The platen bakes coatings on a 200 mm wafer, 0.725 mm thick, or at least 14 slides of 76 x 26 mm. Flatness 0.1 mm; 25 to 250 °C within 10 minutes; rated 300 °C.

Datum: centre of the heater's seat underneath, y to the rear.
- Heater and backing plate: 203.2 mm square, R6 corners, 4 mm thick together, storing 0.6 kJ/K. 1,140 W, about 100 W lost.
- M4 screws from below: nine on an 88 mm grid, four mounts at (±65, ±65), thermocouple (-13, 0), cut-out (-34, 22), earth (8, -40). Clamping screws pull 190 N; threads need 7 mm.
- Two stainless pins, 3 x 8 mm, m6, centre the wafer: 101.5 mm out, 30° either side of the rear.
- Tweezers lift it at the front.
- A drip well, 228 mm square inside, surrounds the platen. Spills must fall into it, clear of the heater.

300 a year.

Even, quick heating asks for aluminium: 6061-T6, milled, ground flat on top and hard anodised. The pocket stays bare, for the earth contact.

At 220 mm square it takes 16 slides, two rows of eight (8 × 26 = 208 mm), and leaves 4 mm to the well. It is 12 mm thick above the heater. Its 1.64 kg stores about 1.6 kJ/K, so heating takes (1.6 + 0.6) × 225 / 1.04 = 476 s, 8 minutes. The M4 holes are 10.2 mm deep and would break through an 8 mm plate; here 1.8 mm remains.

A skirt 5 mm deep surrounds the 206 mm pocket. It ends 1 mm below the backing plate, so liquid drips off there. The pocket's R8.5 corners clear the heater's.

The tweezers' notch, 16 mm wide and 1.5 deep, reaches 8 mm under the wafer. The pins' holes are reamed to 2.98 mm: aluminium outgrows stainless steel by only 0.005 mm there, so they still grip at 300 °C.

The part in build123d (millimetres):

```python
"""Platen. z = 0 is the heater's seat; the skirt round it is the drip edge."""

import math
from build123d import *

PLATEN, PLATEN_T, PLATEN_R, PLATEN_EDGE = 220, 12, 3, 0.5
POCKET, POCKET_R, SKIRT_H = 206, 8.5, 5
PLATEN_TAP, PLATEN_DRILL = 9.1, 10.2  # blind M4, 7 of full thread behind the tap's lead
NOTCH_W, NOTCH_L, NOTCH_DEPTH = 16, 18, 1.5
DOWEL_D = 3
DOWEL_IN = 6
DOWEL_ANGLE = 30
DOWEL_HOLE = 2.98  # reamed; it still grips an ISO 2338 m6 pin at 300 C
CLAMP_PITCH = 88
MOUNT_PITCH = 130
SENSOR_AT = (-13, 0)
CUTOUT_AT = (-34, 22)
BOND_AT = (8, -40)
WAFER_D = 200
CORE = 3.3
LOW = (Align.CENTER, Align.CENTER, Align.MIN)


def grid(x_pitch, y_pitch, across=2, along=2):
    return [(p.position.X, p.position.Y) for p in GridLocations(x_pitch, y_pitch, across, along).local_locations]


def up(points, z=0):
    return [Pos(x, y, z) for x, y in points]


DOWEL_AT = [(side * (WAFER_D + DOWEL_D) / 2 * math.sin(math.radians(DOWEL_ANGLE)),
             (WAFER_D + DOWEL_D) / 2 * math.cos(math.radians(DOWEL_ANGLE))) for side in (-1, 1)]
MOUNT_AT = grid(MOUNT_PITCH, MOUNT_PITCH)
CLAMP_AT = grid(CLAMP_PITCH, CLAMP_PITCH, 3, 3)
PLATEN_HOLES = CLAMP_AT + MOUNT_AT + [SENSOR_AT, CUTOUT_AT, BOND_AT]


def blind_m4(points, tap, drill):
    with BuildPart(mode=Mode.PRIVATE) as holes, Locations(points):
        Cylinder(4 / 2, tap, align=LOW)
        Cylinder(CORE / 2, drill, align=LOW)
    return holes.part


with BuildPart() as platen:
    with BuildSketch(Plane.XY.offset(-SKIRT_H)):
        RectangleRounded(PLATEN, PLATEN, PLATEN_R)
    extrude(amount=SKIRT_H + PLATEN_T)
    chamfer(platen.edges().filter_by(Plane.XY), PLATEN_EDGE)
    with BuildSketch():
        RectangleRounded(POCKET, POCKET, POCKET_R)
    extrude(amount=-SKIRT_H, mode=Mode.SUBTRACT)
    add(blind_m4(PLATEN_HOLES, PLATEN_TAP, PLATEN_DRILL), mode=Mode.SUBTRACT)
    with BuildSketch(Plane.XY.offset(PLATEN_T)), Locations((0, -PLATEN / 2)):  # tweezers get under the wafer here
        SlotOverall(2 * NOTCH_L, NOTCH_W, rotation=90)
    extrude(amount=-NOTCH_DEPTH, mode=Mode.SUBTRACT)
    with Locations(up(DOWEL_AT, PLATEN_T)):  # two stops centre it
        Hole(DOWEL_HOLE / 2, DOWEL_IN + 1)

result = platen.part
```
